Under the table of a mould-filling machine, an air cylinder's carrier pulls two upright blades that push moulds along the table; this piece joins the blades to the carrier. From the middle of the carrier's downward face, that face has four M5 threads at x = −3 and 33, y = ±10, 10 mm deep. The blades' inner faces stand at y = ±33.5, each with two holes for M5 at x = −2 and 32, 7.5 mm below the carrier's face. The blades push with up to 295 N along x, 73.5 mm above that face. A tray's floor lies 21 mm below the face, and paste drips on everything. The yearly need is 120.

The load is a push of 295 N at a lever of 73.5 mm, a tipping moment of 21.7 N m on the carrier's screws. The piece is 50 mm long, so the far pair of screws pulls 43 mm from the edge over which it tips. That is about 250 N a screw, little for M5.

It is a plain block of 6061-T6, 50 × 67 × 15 mm, milled and anodised. The width of 67 sets the blades' spacing. The height of 15 leaves 6 mm over the tray, and the carrier's screw heads sink 7 mm into the underside so that they don't use up that room.

Each flank has two M5 threads, 10.5 mm deep, for the blades. Their drilled ends stop almost 6 mm short of the head recesses.

The model, in CadQuery:

```python
"""Pusher slider. Its origin lies on its underside, 15 mm below the middle of the carrier's face."""

import cadquery as cq


def grid(us, vs):
    return [(u, v) for u in us for v in vs]


def both(size, centre=0):
    return (centre - size, centre + size)


G18, G38 = 9.73, 16.66  # ISO 228 G1/8 and G3/8
THREAD = {3: (0.5, 2.5), 4: (0.7, 3.3), 5: (0.8, 4.2), 6: (1, 5), 8: (1.25, 6.8), G18: (0.907, 8.8), 12: (1, 11), 14: (1, 13), G38: (1.337, 15.25)}
CLEAR = {3: 3.4, 4: 4.5, 5: 5.5, 6: 6.6, 8: 9}
SINK = {3: 6.5, 4: 7.5, 5: 9.5, 6: 11}
PUSH_Y = 303
CARRIER_SCREWS = grid(both(18, 15), both(10))
SLOT_Y = both(35, PUSH_Y)
DRAWBAR_T = 3
SLIDER_X, SLIDER_W, SLIDER_H = (-10, 40), SLOT_Y[1] - SLOT_Y[0] - DRAWBAR_T, 15
DRAWBAR_SCREWS = grid(both(17, sum(SLIDER_X) / 2), [SLIDER_H / 2])


def tap(body, plane, points, d, depth):
    """Blind threads, drilled three pitches deeper. A negative depth runs against the plane's normal."""
    pitch, core = THREAD[d]
    deeper = 3 * pitch if depth > 0 else -3 * pitch
    holes = body.copyWorkplane(plane).pushPoints(points).circle(d / 2).cutBlind(depth)
    return holes.copyWorkplane(plane).pushPoints(points).circle(core / 2).cutBlind(depth + deeper)


part = (
    cq.Workplane("XY")
    .center(sum(SLIDER_X) / 2, 0)
    .rect(SLIDER_X[1] - SLIDER_X[0], SLIDER_W)
    .extrude(SLIDER_H)
    .copyWorkplane(cq.Workplane("XY"))
    .pushPoints(CARRIER_SCREWS)
    .circle(CLEAR[5] / 2)
    .cutBlind(SLIDER_H)
    .copyWorkplane(cq.Workplane("XY"))
    .pushPoints(CARRIER_SCREWS)
    .circle(SINK[5] / 2)
    .cutBlind(SLIDER_H - 8)
)
part = tap(part, cq.Workplane("XZ", origin=(0, -SLIDER_W / 2, 0)), DRAWBAR_SCREWS, 5, -10.5)
part = tap(part, cq.Workplane("XZ", origin=(0, SLIDER_W / 2, 0)), DRAWBAR_SCREWS, 5, 10.5)

result = part
```
